A servo motor's rotor has to be balanced to G2.5 at 3000 rpm, by adding putty at both ends. The part in question sits at each end of the magnet stack and holds that putty.

- It is pressed on a steel shaft seat of 18.02 and must still grip at 100 °C.
- At the front it fills the 4 mm between a shaft collar, 20 across, and the stack.
- The magnets beside it reach from 26 to 31.4 diameter; it backs their ends and must not carry their flux.
- A glass band, wound over the magnets at 31.4, laps 2 mm onto it and needs a firm edge there.
- Stator bore: 33.
- Correction wanted: at least 2 g mm in any direction at each end, with putty of about 2.5 g/cm³.

Two per motor make 12,000 a year.

Steel would short the magnets' ends, so the ring is aluminium 6061-T6, turned from bar, with its pockets milled.

The bore is 17.98, which is 0.04 tight on the seat. Aluminium grows more than steel and loses about 0.017 of that by 100 °C, so the ring still grips. Small chamfers on both sides of the bore start it on the shaft.

It is 4 mm thick to fill the space at the collar. Its outside is 31.4, level with the magnets, so the band runs on without a step; a 0.5 chamfer breaks the outer edge.

Twelve pockets, 3 across and 3 deep, lie on a 24.5 circle and open away from the magnets. Six neighbours filled with putty give 21 mm³ x 0.0025 g x 12.25 mm x 3.9 = 2.5 g mm. The pockets leave almost 2 mm of wall outside and 1 mm underneath. They are plunged with a 3 mm centre-cutting end mill, which leaves a flat floor; an ordinary drill's point would go 0.9 mm deeper and leave only 0.1 mm.

CAD program (CadQuery, mm):

```python
"""Balance ring. Closes the magnet stack; its pockets take the balancing putty."""

import cadquery as cq

CHAMFER = 0.5
MAGNET_D = 31.4
CORE_BORE, CORE_FIT, RING_FIT = 18, 0.02, 0.04  # the shaft's seat is 18 + 0.02; the ring is 0.04 tight on it and keeps 0.02 at 100 C
RING_T, RING_HOLES, RING_HOLE_D, RING_HOLE_DEPTH, RING_HOLE_CIRCLE = 4, 12, 3, 3, 24.5  # 2.5 g mm a ring, for balancing to G2.5

CORE_SEAT = CORE_BORE + CORE_FIT
RING_BORE = CORE_SEAT - RING_FIT

bore, rim = RING_BORE / 2, MAGNET_D / 2
ring = (
    cq.Workplane("XZ")
    .polyline([(bore + 0.3, 0), (rim, 0), (rim, RING_T - CHAMFER), (rim - CHAMFER, RING_T), (bore + 0.3, RING_T),
               (bore, RING_T - 0.3), (bore, 0.3)])
    .close()
    .revolve(360, (0, 0, 0), (0, 1, 0))
    .faces(">Z")
    .workplane(origin=(0, 0, RING_T))
    .polarArray(RING_HOLE_CIRCLE / 2, 0, 360, RING_HOLES)
    .hole(RING_HOLE_D, RING_HOLE_DEPTH)
)

result = ring
```
